A cupboard door in the table's left pedestal has to come to rest flush with the sheet around it. It is hinged at the rear edge and latched at the top, so nothing yet stops its free front edge from swinging inward. Design that stop.

Take the front edge of the door opening as datum. The door's free edge lies 2 mm inside the opening. Door and pedestal wall are both 2 mm steel, and their outer faces should line up. The opening is 625 mm high and the door 621 mm. Behind the wall, 77 mm beside the opening is flat before the corner bend begins. The latch starts 164 mm into the opening, and the cupboard should stay easy to reach into.

Allow for a hard shove of 100 N on the door's free edge. It is an indoor part, opened now and then. Quantity: 60 a year.

Wall and door have the same thickness, so a flat strip behind both brings their outer faces into line without any adjustment. It is laser-cut from 2 mm steel DC01, welded to the back of the pedestal wall and powder-coated with it.

The strip is 28 mm wide and centred on the opening's edge. Half of it, 14 mm, lies on the wall for the weld. The other half bridges the 2 mm gap and leaves 12 mm behind the door. It takes only 14 mm from the opening's width and stays far from the latch.

At 545 mm long it supports most of the door's height, so the thin door doesn't flex around a short stop. A shove of 100 N at the strip's far edge pushes it away from the wall, so the lever reaches to the weld along its other edge, 28 mm. That bends it with 6 x 100 x 28 / (545 x 2²) = 8 MPa, spread over its length. If only 50 mm of the strip took the shove, it would be 84 MPa, still below the 140 MPa at which DC01 may begin to yield. A fold would add nothing here.

The model, in OpenSCAD:

```openscad
// Door stop. The origin is on the floor under the table's middle, with Y to the rear and Z up;
// the front edge of the door opening is at Y = -HATCH_Y, the wall's outer face at X = -PED_OUT.

$fn = 96;

SKIN = 2;

PED_OUT = 942;
HATCH_Y = 195;
HATCH_Z = [70, 695];

function pm(size, middle = 0) = [middle - size, middle + size];

// Extrudes a rectangle between the given limits.
module block(xs, ys, zs) {
    translate([xs[0], ys[0], zs[0]])
        cube([xs[1] - xs[0], ys[1] - ys[0], zs[1] - zs[0]]);
}

block([SKIN - PED_OUT, 2 * SKIN - PED_OUT], pm(14, -HATCH_Y), [HATCH_Z[0] + 40, HATCH_Z[1] - 40]);
```
